- One of four hooks by which a crane lifts a complete, oil-filled transformer of 11.5 t.
- Datum: the corner where a vertical backing pad meets the underside of the tank's rim.
- The pad is 110 wide and reaches 280 down. The rim reaches 72 out from the pad's face; nothing may stand beyond it.
- Cover nuts, 35 mm across, hang under the rim 54 and 68 mm to either side of the hook's middle.
- A sling up to 28 mm thick is hung in from below, without tools, and must not slip off outward.
- Load: 30 kN upward. The sling bends round the rim's edge and so also pulls outward.
- Outdoors, painted, welded in place.
- Needed: 800 a year.

Everything the hook does lies in one plane, so it is a flat profile, laser cut from 25 mm S355 and welded to pad and rim. The thickness fits easily between the cover nuts.

The throat is 32 mm wide and opens downward. Two 15 mm radii make its roof nearly round, which suits the sling's section. But the sling also bends up over the roof's two edges, at the hook's faces, and square from the laser these could cut it. Both are therefore milled to a 5 mm radius all round the throat. The cutter runs on round the nose and down to the foot in one pass, and the nose's corners have 6 mm radii so that the rounding can follow them.

For a 28 mm sling 5 mm is still a tight bend, so a cut-resistant sleeve must guard it there and at the rim's edge, some 100 mm along the sling. The sleeve is loose gear and is asked for in the lifting instructions: 400 mm long, with its middle in the throat. On a 28 mm sling it may be 1.5 mm thick at most: 28 + 2 × 1.5 = 31 mm, in a throat of 32 mm. The rim's designer is asked to round the rim's lower outer edge to 5 mm too, for 100 mm to either side of the hook's middle. In front of the throat, a nose 18 mm wide hangs 55 mm below the roof and keeps the sling in.

Above the throat 48 mm of steel remains. The load acts 16 mm in front of the back strip, so bending there is 30,000 × 16 / (25 × 48² / 6) = 50 MPa, or 52 MPa without the steel that the rounded edges lose, with 25 MPa of shear. The rim's weld helps further.

The back runs 276 mm down the pad, which gives a long weld, and tapers at its foot. The outward pull on the nose isn't in these figures, and the rounding lowers the nose's section modulus against it from 1,350 to 1,200 mm³; a lifting test has to cover it.

CAD program (CadQuery, mm):

```python
"""Lifting hook. It hangs from the rim at y = 0; the sling lies in the throat behind the nose."""

import cadquery as cq

RIM_OUT = 80
HOOK_T = 25
HOOK_PAD = (110, 280, 8)
HOOK_BACK, THROAT_W, THROAT_DROP = 22, 32, 48
EDGE_R = 5  # the sling bends over the throat's edges

out, low, nose = RIM_OUT - HOOK_PAD[2], 4 - HOOK_PAD[1], HOOK_BACK + THROAT_W

# A polygon of (u, v) or (u, v, corner radius).
# From foot to rim each outer corner has a radius over EDGE_R, so that the edges' rounding can follow it.
points = [
    (0, 0),
    (0, low),
    (14, low, 6),
    (HOOK_BACK, -230, 100),  # a corner under 6 degrees counts as smooth and takes no fillet
    (HOOK_BACK, -THROAT_DROP, 15),
    (nose, -THROAT_DROP, 15),
    (nose, -103, 6),
    (out, -103, 6),
    (out, 0),
]

result = cq.Workplane("XY").polyline([p[:2] for p in points]).close().extrude(HOOK_T)
for u, v, radius in [p for p in points if len(p) == 3]:
    corner = cq.selectors.NearestToPointSelector((u, v, HOOK_T / 2))
    result = result.edges(corner).fillet(radius)

# On each face the rounding starts at the throat's roof and runs on along all that is tangent to it.
for z in (0, HOOK_T):
    roof = cq.selectors.NearestToPointSelector(((HOOK_BACK + nose) / 2, -THROAT_DROP, z))
    result = result.edges(roof).fillet(EDGE_R)
```
